- Names the cart on the right half of its top drawer, readable from across a room.
- Datum: middle of the drawer front's top edge.
- The front is flat ABS, 300 mm to its right end and 82 mm high.
- A red label, 100 x 22 mm, is centred 20 mm below the datum. The strip should read as its continuation.
- A finger scoop begins below an arched edge: 47 mm down at the middle, 58 mm down at 230 mm to the right, where it ends.
- Wiped daily with disinfectant and brushed by gloves, so edges must not lift.
- One per cart, 2,000 a year.

A flat sign on a flat face needs only film: red polycarbonate, 0.5 mm thick with its adhesive, cut with a steel-rule die. The die makes any outline at the same cost, so the shape can follow the drawer.

The strip starts 0.5 mm from the label at the same 22 mm height, and their top edges line up. Toward the right it grows to 48 mm, which gives room for large letters. The lower edge is a shallow curve that stays about 10 mm or more above the scoop's arch, so fingers reaching in do not rub it.

It ends 4 mm short of the front's right end, which keeps the film off the corner. The outer corners are rounded to 5 mm and those beside the label to 1 mm, because sharp corners lift first when wiped.

CAD program (CadQuery, mm):

```python
"""Title strip. Title strip; it runs on from the top drawer's tag, whose middle is the origin."""

import cadquery as cq

TAG_W = 100
TAG_H = 22
FILM = 0.5
STRIP_END, STRIP_H = 296, 48
JOINT = 0.5

start, top = TAG_W / 2 + JOINT, TAG_H / 2
strip = (
    cq.Workplane("XY")
    .moveTo(start, -top)
    .lineTo(start, top)
    .lineTo(STRIP_END, top)
    .sagittaArc((STRIP_END - 12, top - STRIP_H), 3)
    .sagittaArc((start, -top), -6)
    .close()
    .extrude(FILM)
)
strip = strip.edges("|Z and <X").fillet(1)
strip = strip.edges("|Z").filter(lambda e: e.Center().x > STRIP_END - 13).fillet(5)

result = strip
```
